This shaft carries the return pulley of a toothed-belt axis and turns with it. All positions are measured from the pulley's mid-plane, the same on both sides.
- Pulley: 16 mm wide, bore 10.03 mm, driven by a 3 x 3 x 14 mm parallel key.
- Side flanges: from 8 to 13.5 mm, same bore.
- Bearings 6900 (bore 10 mm): from 13.5 to 19.5 mm. Their inner rings must not creep.
- DIN 471 circlips for 10 mm shafts hold the stack together from outside.
- Room: 25 mm to each side.
- Load: up to 535 N across the shaft at the pulley, at up to 800 rpm.
- Indoors, with no oil and no upkeep.
- 300 a year.

The bearings fix the diameter at 10 mm, so I first check that it is enough. Taken as a point load between bearings 33 mm apart, 535 N gives 535 x 33 / 4 = 4,400 N mm. The key seat leaves a section modulus of about 80 mm³, so the stress is 55 MPa, low for stainless 303. This steel turns well and needs no coating that would upset the fits.

The shaft is turned 44 mm long and ground to 10.004 mm (k5). That grips the bearings' inner rings, while pulley and flanges still slide on. The key seat is 14 mm long and 1.8 mm deep, in the middle.

The circlip grooves are 9.6 mm in diameter and 1.1 mm wide. Their inner edges are 39 mm apart, exactly the length of the stack. Outside each groove 1.4 mm of shaft remains, with a 0.5 mm chamfer to start the bearings.

CAD program (CadQuery, mm):

```python
"""Idler shaft."""

import cadquery as cq

SHAFT_CHAMFER = 0.5
SHAFT_D = 10.004
KEY_W = 3
KEY_LENGTH = 14
KEY_SUNK = 1.8
CLIP_GROOVE_D = 9.6
CLIP_GROOVE_W = 1.1
BEARINGS = {6900: (22, 6, 13.8, 10), 6800: (19, 5, 12.9, 10), 6000: (26, 8, 15.1, 10)}  # outside, width, inner ring, bore
CHEEK_GAP = 21
CHEEK_SHOULDER = 3
Y_BEARING_Z = CHEEK_GAP / 2 + CHEEK_SHOULDER
Y_CLIP_Z = Y_BEARING_Z + BEARINGS[6900][1]
Y_SHAFT_END = 22
low = -Y_SHAFT_END
high = Y_SHAFT_END
groove_under = -Y_CLIP_Z
groove_over = Y_CLIP_Z

shaft = (
    cq.Workplane("XY")
    .workplane(offset=low)
    .circle(SHAFT_D / 2)
    .extrude(high - low)
    .edges("%CIRCLE")
    .chamfer(SHAFT_CHAMFER)
)

keyway = (
    cq.Workplane("YZ")
    .workplane(offset=SHAFT_D / 2 - KEY_SUNK)
    .slot2D(KEY_LENGTH, KEY_W, 90)
    .extrude(KEY_SUNK)
)
shaft = shaft.cut(keyway)

for z in (groove_under - CLIP_GROOVE_W, groove_over):
    groove = (
        cq.Workplane("XY")
        .workplane(offset=z)
        .circle(CLIP_GROOVE_D / 2 + 1)
        .circle(CLIP_GROOVE_D / 2)
        .extrude(CLIP_GROOVE_W)
    )
    shaft = shaft.cut(groove)

result = shaft
```
